Design the moving block of an enclosed cross slide (20 a year). Heights are from the tops of its two rail carriages, which are 32 wide and 42 long, with M3 threads 20 x 25 apart.

The ball nut enters from the drive end, axis at 16: body 24 x 30, flange 10 thick, four M4 on a 32 circle. The slide's body is 62 wide and 393 long; its top lips, at height 42, leave a 38 mm slot. A steel strip 42 wide lies on those lips and must pass through your part. Travel is at least 240, with an 8 mm buffer ring at each end.

Outside, a bracket bolts on at height 53 with two M4, 20 apart along and 29.5 mm to one side, and carries 2 kg, 78 mm to that side. A plastic cap sits at height 49 with M3 at ±55 along, ±28 across. Strip guides need M3 in both end faces at ±33, height 46. A flag needs M3, 40 apart, on the other side. Thrust peaks at 1,050 N, speed 0.5 m/s.

The strip has to cross the slider, so the load must pass beneath it. A 36 mm neck rises through the slot with 1 mm each side. Above the lips it meets a bridge 60 mm long and 4 mm thick, which carries a pad on each side of the strip. Beyond the bridge the channel drops below lip level, giving the strip room to ramp down.

The bridge is the weak section. With 20 N acting 60 mm from the neck, the stress is 1,200 / (60 x 4² / 6) = 7.5 MPa.

I mill it from 6061-T6, 124 mm long, which leaves 243 mm of travel. The carriages sit off centre, at -44 and +14 mm, so that their screws clear the nut's bore. A small lip under the block locates them. Pad ends are cut down 4 mm for the cap. The bracket gets M4 threads in the pads, and two dowel holes are there as well.

CAD program (build123d, mm):

```python
"""Second slider."""

from collections import namedtuple
from build123d import *

UP = (0, 0, 1)
DOWN = (0, 0, -1)
FORE = (1, 0, 0)
AFT = (-1, 0, 0)
FAR = (0, 1, 0)
HANGING = (Align.CENTER, Align.CENTER, Align.MAX)
CUT = Mode.SUBTRACT
PITCH = {3: 0.5, 4: 0.7, 5: 0.8, 6: 1, 8: 1.25}
TAP_DRILL = {3: 2.5, 4: 3.3, 5: 4.2, 6: 5, 8: 6.8}
CLEARANCE = {3: 3.4, 4: 4.5, 5: 5.5, 6: 6.6, 8: 9}
COUNTERBORE = {3: 6.2, 4: 7.8, 5: 9.5, 6: 11}
SINK = {3: 3.5, 4: 4.5, 5: 5.5, 6: 6.5}
PIN_4 = (4, 10)
LEAD_IN = 0.5  # chamfer at the mouth of the nut's bore
Guide = namedtuple("Guide", "width height pitch screw head sink top gap block_w block_l steel_l along across thread deep")
MINI_15 = Guide(15, 10, 40, 3, 6, 4.5, 16, 4, 32, 42.1, 26.7, 20, 25, 3, 4)
SHOULDER = 1.5
Cross = namedtuple("Cross", "length width upper height ledge floor guide slider_l slider_x runners strip end_t block_t screw ports dowels mounts seat_dowels sensor_x lead")
A4 = Cross(393, 82, 62, 66, 21, 8, MINI_15, 124, -149, (-44, 14), 42, 10, 36, 4, (35, (5.5, 15.5)), (20, 4.5), (36, (-322, -222, -122, -22)), (-22, (-249, -105)), -319, 10)
CROSS_SCREW_D = 12
AXIS_OVER = 16
SLIDER_CORE = 32
SLIDER_SCREW_SEAT = 27
PAD_T = 10
PAD_OUT = 6
STRIP_OVERLAP = 2
SLIDER_PLAY = 1
BRIDGE_L = 60
BRIDGE_T = 4
STRIP_GUIDE_SCREW = 4
CROSS_NUT_D = 24
CROSS_NUT_L = 30
CROSS_NUT_SCREWS = [(y, z) for y in (-11.3, 11.3) for z in (-11.3, 11.3)]  # M4 on a 32 circle
PAD_SCREWS = (-38, -10, 10, 38)
PAD_DOWELS = (-24, 24)
CROSS_FLAG = (20, 15)
WIPER_T = 4
PAD_L = 90
WIPER_SCREWS = [(x, y) for x in (-55, 55) for y in (-28, 28)]


def at_z(z, points):
    return [(x, y, z) for x, y in points]


def both(half):
    return (-half, half)


def facing(points, way):
    return [Plane(origin=p, z_dir=way).location for p in points]


def rect(x, y, radius=0, mode=Mode.ADD):
    """A rectangle in the open sketch, from and to in x and y."""
    with Locations((sum(x) / 2, sum(y) / 2)):
        if radius:
            RectangleRounded(x[1] - x[0], y[1] - y[0], radius, mode=mode)
        else:
            Rectangle(x[1] - x[0], y[1] - y[0], mode=mode)


def slab(x, y, z, mode=Mode.ADD):
    """A block in the open part, from and to in x, y and z."""
    with Locations((sum(x) / 2, sum(y) / 2, sum(z) / 2)):
        Box(abs(x[1] - x[0]), abs(y[1] - y[0]), abs(z[1] - z[0]), mode=mode)


def drill(points, way, d, depth):
    """Holes into the face that looks toward way."""
    with Locations(*facing(points, way)):
        Cylinder(d / 2, depth, align=HANGING, mode=CUT)


def tap(points, way, m, depth, blind=True):
    drill(points, way, m, depth)
    if blind:
        drill(points, way, TAP_DRILL[m], depth + 2 * PITCH[m])


def clear(points, way, m, depth, sunk=False):
    drill(points, way, CLEARANCE[m], depth)
    if sunk:
        drill(points, way, COUNTERBORE[m], SINK[m])


def pin_room(pin):
    """Diameter and depth of the hole for half a dowel."""
    return pin[0], pin[1] / 2 + 0.5


def pin_holes(points, way, pin):
    drill(points, way, *pin_room(pin))


def countersink(points, way, d, top):
    with Locations(*facing(points, way)):
        Cone(d / 2, top / 2, (top - d) / 2, align=HANGING, mode=CUT)


def seat(points, way, d, depth):
    """An H7 bore with its lead-in."""
    drill(points, way, d, depth)
    countersink(points, way, d, d + 2 * LEAD_IN)


def runner_holes(g, centres):
    return [(x + a, y + b) for x, y in centres for a in both(g.along / 2) for b in both(g.across / 2)]


def slot_half(c):
    return c.strip / 2 - STRIP_OVERLAP


def pad_y(c):
    return (c.strip / 2 + SLIDER_PLAY + c.upper / 2 + PAD_OUT) / 2


def slider_top(c):
    """Of the pads, above the slider's underside."""
    return c.height + SLIDER_PLAY + PAD_T - c.floor - c.guide.top


def neck_half(c):
    return slot_half(c) - SLIDER_PLAY


def guide_screws(c):
    return both(c.upper / 2 + PAD_OUT - 4)


def pad_dowels(c):
    return list(zip(PAD_DOWELS, both(pad_y(c))))


c = A4

top, end, channel, runner = slider_top(c), c.slider_l / 2, c.strip / 2 + SLIDER_PLAY, c.guide.block_w / 2
lips, core, screws = top - PAD_T - SLIDER_PLAY, max(neck_half(c), runner + SHOULDER), runner_holes(c.guide, [(x, 0) for x in c.runners])
with BuildPart() as part:
    with BuildSketch(Plane.YZ):
        rect(both(core), (0, SLIDER_CORE))
        rect((runner, core), (-SHOULDER, 0))  # the runners' datum
        rect(both(neck_half(c)), (0, top))
        rect(both(c.upper / 2 + PAD_OUT), (top - PAD_T, top))
        rect(both(channel), (top - PAD_T + BRIDGE_T, top), mode=CUT)
    extrude(amount=end, both=True)
    with BuildSketch(Plane.XY.offset(top)):  # room for the strip's ramps
        rect((BRIDGE_L / 2, c.slider_l), both(channel), 6.5)
        mirror(about=Plane.YZ)
    extrude(amount=lips - SLIDER_PLAY - top, mode=CUT)
    seat([(end, 0, AXIS_OVER)], FORE, CROSS_NUT_D, CROSS_NUT_L + 1)
    drill([(end, 0, AXIS_OVER)], FORE, CROSS_SCREW_D + 1.5, c.slider_l)
    tap([(end, y, AXIS_OVER + z) for y, z in CROSS_NUT_SCREWS], FORE, 4, 8)
    clear(at_z(0, screws), DOWN, 3, SLIDER_CORE)
    drill(at_z(top, screws), UP, COUNTERBORE[3], top - SLIDER_SCREW_SEAT)
    tap([(x, y, top) for x in PAD_SCREWS for y in both(pad_y(c))], UP, 4, PAD_T, blind=False)
    pin_holes(at_z(top, pad_dowels(c)), UP, PIN_4)
    tap([(x, c.upper / 2 + PAD_OUT, top - PAD_T / 2) for x in both(CROSS_FLAG[0])], FAR, 3, 6)
    for way in (FORE, AFT):
        tap([(way[0] * end, y, lips + STRIP_GUIDE_SCREW) for y in guide_screws(c)], way, 3, 6.5)
    if c is A4:
        for s in (1, -1):
            slab((s * PAD_L / 2, s * end), both(c.width / 2), (top - WIPER_T, top), CUT)
        tap(at_z(top - WIPER_T, WIPER_SCREWS), UP, 3, PAD_T - WIPER_T, blind=False)

result = part.part
```
